Job: carry the rear axle of a child's construction-kit tractor below its cross beam.

- The cross beam's underside is 12.5 mm wide and 63.3 mm long. M4 screws come through it at the centre and 25.4 mm to each side.
- The axle runs crosswise, 32.7 mm below that underside. It is a square steel bar with rounded corners, 3.95 mm over the corners, turning at about 280 rpm.
- Between the supports, a turning pulley's disc reaches 29.9 mm out from the centre. Its hub reaches 33 mm, but lies at least 18 mm ahead of the axle. The road wheels' hubs begin at 61 mm.
- Each side carries 19.5 N upward when a child leans on the tractor. Sideways knocks happen, and a child should be able to put the damage right by hand.
- Holes follow the kit's 12.7 mm grid.
- Cost matters more than running friction. A drop of oil is allowed.
- 12,000 a year.

One strip bent to a U does the whole job: five holes under the beam and three down each leg. It is S235, 12.7 × 1 mm, pierced and folded in a progressive die and then zinc plated.

The bends lie midway between holes, so the flat strip keeps its 12.7 mm pitch, and the lowest hole comes 32.7 mm below the beam. The legs' inner faces stand 31.7 mm from the centre, 1.75 mm clear of the pulley's disc, and its hub passes 12 mm ahead of the leg.

The axle turns straight in the 4.2 mm holes. That leaves 0.25 mm of play over its corners and saves two bushes.

Upright load is no trouble: 19.5 N on the 8.5 mm² beside a hole is 2.3 MPa. Sideways the leg is weak. About 13 N at the axle reaches yield at the top hole, 25.4 mm higher. I accept that, because mild steel this thin can be bent back by hand.

The model, in CadQuery:

```python
"""Axle hanger, drawn upside down: z = 0 is the face against the beam's underside, and the legs point to +Z. The axle runs along Y."""

from math import radians
import cadquery as cq

PITCH = 12.7
HOLE = 4.2
STRIP_W, STRIP_T = 12.7, 1  # mild steel that a hand can bend and bend back
BEND_R, BEND_K = 1, 0.38
HANGER_HOLES = 5
LEG_HOLES = 3


def bend_allowance(angle):
    return radians(angle) * (BEND_R + BEND_K * STRIP_T)


def bend_run(angle):
    """The flat from a hole to a bend that lies midway between two holes."""
    return (PITCH - bend_allowance(angle)) / 2


def row(count):
    return [(i - (count - 1) / 2) * PITCH for i in range(count)]


run = bend_run(90)
outer = BEND_R + STRIP_T
half_length = row(HANGER_HOLES)[-1] + run + outer
stations = [outer + run + i * PITCH for i in range(LEG_HOLES)]

# The outside, with round leg ends and the outer radius of the bends
body = (
    cq.Workplane("XZ")
    .moveTo(-STRIP_W / 2, 0)
    .lineTo(STRIP_W / 2, 0)
    .lineTo(STRIP_W / 2, stations[-1])
    .threePointArc((0, stations[-1] + STRIP_W / 2), (-STRIP_W / 2, stations[-1]))
    .close()
    .extrude(half_length, both=True)
    .faces("<Z")
    .edges("|X")
    .fillet(outer)
)

# The space between the legs
inside = (
    cq.Workplane("XY", origin=(0, 0, STRIP_T))
    .box(2 * STRIP_W, 2 * (half_length - STRIP_T), stations[-1] + STRIP_W, centered=(True, True, False))
    .faces("<Z")
    .edges("|X")
    .fillet(BEND_R)
)

strip_holes = (
    cq.Workplane("XY")
    .pushPoints([(0, y) for y in row(HANGER_HOLES)])
    .circle(HOLE / 2)
    .extrude(2 * STRIP_T, both=True)
)
leg_holes = (
    cq.Workplane("XZ")
    .pushPoints([(0, z) for z in stations])
    .circle(HOLE / 2)
    .extrude(half_length + STRIP_T, both=True)
)

result = body.cut(inside).cut(strip_holes).cut(leg_holes)
```
